This is the lower of two flat plates that clamp eight booms into a drone's hub, 30 mm apart. We build 30 drones a year.

From the centre, the booms lie every 45 degrees. Each has clamps at radii 55 and 95, with M3 through screws 16 mm to either side of the boom. A camera gimbal hangs from four M3 standoffs at radius 65, midway between booms and 90 degrees apart. The power board stands 6 mm above the plate on four M3 fixings at radius 22, in line with the diagonal booms. A signal lead comes up the middle.

Midway between each two booms lies a speed controller, 45 long, 24 wide and 9 high, centred at radius 93. It needs holding down and air from below.

Full thrust puts 334 N on each inner clamp and 364 N on each outer one; the gimbal pulls 63 N on each standoff at 3 g.

Everything here is a hole pattern in one plane, so I cut it by laser from 2 mm 6061-T6 sheet, then tumble and anodise it. A change of pattern needs no tool.

The outline is an octagon, 208 mm across flats. Its flats lie square to the booms and leave 9 mm from the outer screws' centres to the edge. The corners reach out between the booms and support the controllers.

Clamp and standoff holes are 3.4 mm. The board's four are 4.2 mm for clinched standoffs, so nobody has to hold a nut inside the closed hub. The lead gets a 30 mm hole in the middle.

Under each controller is a 26 x 14 mm air window. It is narrower than the 24 mm case, which rests on the metal at both sides. Two 5 x 2.2 mm slots at the case's edges take a cable tie. Windows of 27 x 26 mm between the clamps of each boom save weight and keep clear of the screws.

CAD program (build123d, mm):

```python
"""Lower hub plate."""

import math
from build123d import *

PLATE = 2
M3_CLEAR = 3.4
CLINCH_HOLE = 4.2
CLAMP_SCREW = 16  # from the tube's axis to each screw
BOOMS = 8
HUB_R, HUB_CLAMPS = 104, (55, 95)
ESC = (45, 24, 9)
ESC_TIE_R = 90
POWER_HOLES = 22
HANGER_R = 65


def polar(radius, count, start=0):
    return [(radius * math.cos(math.radians(start + 360 * k / count)), radius * math.sin(math.radians(start + 360 * k / count))) for k in range(count)]


def clamp_place(clamp):
    """A clamp is (x, y, the angle of its tube) on a plate."""
    return Pos(clamp[0], clamp[1]) * Rot(0, 0, clamp[2])


def clamp_screws(clamps):
    return [tuple((clamp_place(clamp) * Pos(0, side * CLAMP_SCREW)).position)[:2] for clamp in clamps for side in (1, -1)]


def holes(points, diameter=M3_CLEAR):
    with Locations(*points):
        Circle(diameter / 2, mode=Mode.SUBTRACT)


def windows(points, width, height, radius=3):
    with Locations(*points):
        RectangleRounded(width, height, radius, mode=Mode.SUBTRACT)


HUB_SET = [(x, y, 360 * k / BOOMS) for r in HUB_CLAMPS for k, (x, y) in enumerate(polar(r, BOOMS))]
HUB_SCREWS = clamp_screws(HUB_SET)
BAY = 180 / BOOMS  # half way between two booms
HANGERS = polar(HANGER_R, 4, -BAY)

with BuildPart() as plate:
    with BuildSketch() as outline:
        RegularPolygon(HUB_R, BOOMS, major_radius=False, rotation=BAY)
        fillet(outline.vertices(), 15)
        holes(HUB_SCREWS + HANGERS)
        holes(polar(POWER_HOLES, 4, 45), CLINCH_HOLE)
        holes([(0, 0)], 30)
        windows(PolarLocations(sum(HUB_CLAMPS) / 2, BOOMS), 27, 26, 6)
        windows(PolarLocations(38, BOOMS, BAY), 14, 18, 5)
        windows(PolarLocations(ESC_TIE_R + 2, BOOMS, BAY), 26, 14, 5)  # air for the speed controllers
        for bay in PolarLocations(ESC_TIE_R, BOOMS, BAY):
            windows([bay * Pos(0, side * (ESC[1] / 2 + 1)) for side in (1, -1)], 5, 2.2, 0.6)
    extrude(amount=PLATE)

result = plate.part
```
